- When a drone's front arm is folded for the road, a plastic clip grips its tube. This piece holds that clip out from the frame.
- Datum: the centreline of the frame rail's outer face. The rail is a box 25 mm high.
- The folded tube's centre lies 70 mm outward and 31 mm up.
- The clip is 15 mm wide. Its flat back is 47 mm inboard of the tube's centre and tilts 3.3°, top outward. It takes two M4 screws, 13 mm above and below the tube's centre.
- Pulling the arm free takes 20 N at the motor, 702 mm from the hinge. The clip is 120 mm from the hinge, so it pulls outward with 117 N.
- Left and right are both needed; one piece for the two is preferred.
- Chemicals, sun, road vibration. 800 a year.

The load is small and everything lies in one upright plane, so a flat plate will do: 15 mm acetal, cut by water jet, as thick as the clip is wide. A laser would melt and taper the edges of acetal this thick, and give off formaldehyde. Acetal takes threads and doesn't corrode. It must be a black, UV-stabilised grade, since plain acetal turns brittle in the sun. All holes are drilled on edge in the plate's middle plane, so the piece can be turned over for the other side.

The inner edge stands against the rail. Two 4.5 mm holes, 11 mm apart, pass through a 15 mm deep foot there. The 117 N acts 43 mm above the rail's lower edge, which makes 5 N m and puts about 240 N on the upper M4 screw.

The outer edge is cut to the clip's 3.3° tilt, 54 mm long. Its two M4 holes have 12 mm of thread, three diameters, because plastic threads are weak. The upper inner corner is rounded to 18 mm. The plate also runs 31 mm below the rail.

The part in CadQuery (millimetres):

```python
"""Front arm rest, drawn flat: x runs outward from the drone's middle, y up from the ground, z through the plate.

The centreline of the rail's outer face is at x = 195, y = 508.8.
"""

import math
import cadquery as cq

REAR_ROOT = (253, 286, 400)
BEAM = 60
DECK_SLOPE = 10  # the rails fall toward the tail
RAIL_W = 40
RAIL_H = 25
RAIL_X = 175
RAIL_Z = (BEAM + RAIL_H) / 2  # the rail lies on the frame's rear beam, a 60 mm box; this is the distance between their axes
RAIL_OUT = RAIL_X + RAIL_W / 2
REST_Y, REST_FACE, REST_T, REST_SCREW = -86, 210, 15, 5.5
ARM_CLIP = (265.3, 539.5, -3.3)
JAW_BACK = -47
JAW_SCREW = 13


def rad(degrees):
    return math.radians(degrees)


def rail_z(y):
    """Height of the rails' centre line."""
    return REAR_ROOT[2] + RAIL_Z / math.cos(rad(DECK_SLOPE)) + (REAR_ROOT[1] - y) * math.tan(rad(DECK_SLOPE))


def tapped(d, core, thread, depth):
    """A blind tapped hole with its drill point."""
    return (
        cq.Workplane("XZ")
        .polyline([(0, 0), (d / 2, 0), (d / 2, -thread), (core / 2, -thread), (core / 2, -depth), (0, -depth - 0.3 * core)])
        .close()
        .revolve(360, (0, 0), (0, 1))
        .val()
    )


def clip_frame():
    """Where the clip lies in its rest's plane."""
    x, z, slope = ARM_CLIP
    return cq.Plane(origin=(x, z, 0), xDir=(math.cos(rad(slope)), math.sin(rad(slope)), 0), normal=(0, 0, 1))


def rest_outline():
    """Corners (x, y, radius)."""
    def behind(up, r):
        p = clip_frame().toWorldCoords((JAW_BACK, up, 0))
        return p.x, p.y, r

    return [
        (RAIL_OUT, 465, 3),
        (REST_FACE, 465, 3),
        (REST_FACE, 521.5, 1),
        behind(-20.5, 1),
        behind(34, 4),
        (RAIL_OUT, 576, 18),
    ]


corners = rest_outline()
rest = cq.Workplane("XY").polyline([(x, y) for x, y, r in corners]).close().extrude(REST_T)
for x, y, r in corners:
    rest = rest.edges(cq.selectors.NearestToPointSelector((x, y, REST_T / 2))).fillet(r)

rest_screws = (
    cq.Workplane("YZ", origin=(REST_FACE, rail_z(REST_Y), REST_T / 2))
    .pushPoints([(-REST_SCREW, 0), (REST_SCREW, 0)])
    .circle(4.5 / 2)
    .extrude(RAIL_OUT - REST_FACE)
)

clip = clip_frame()
jaw_back = cq.Plane(origin=clip.toWorldCoords((JAW_BACK, 0, REST_T / 2)), xDir=clip.yDir, normal=clip.xDir)
jaw_hole = tapped(4, 3.3, 12, 15)
jaw_screws = (
    cq.Workplane(jaw_back)
    .pushPoints([(JAW_SCREW, 0), (-JAW_SCREW, 0)])
    .eachpoint(lambda loc: jaw_hole.moved(loc), True)
)

result = rest.cut(rest_screws).cut(jaw_screws)
```
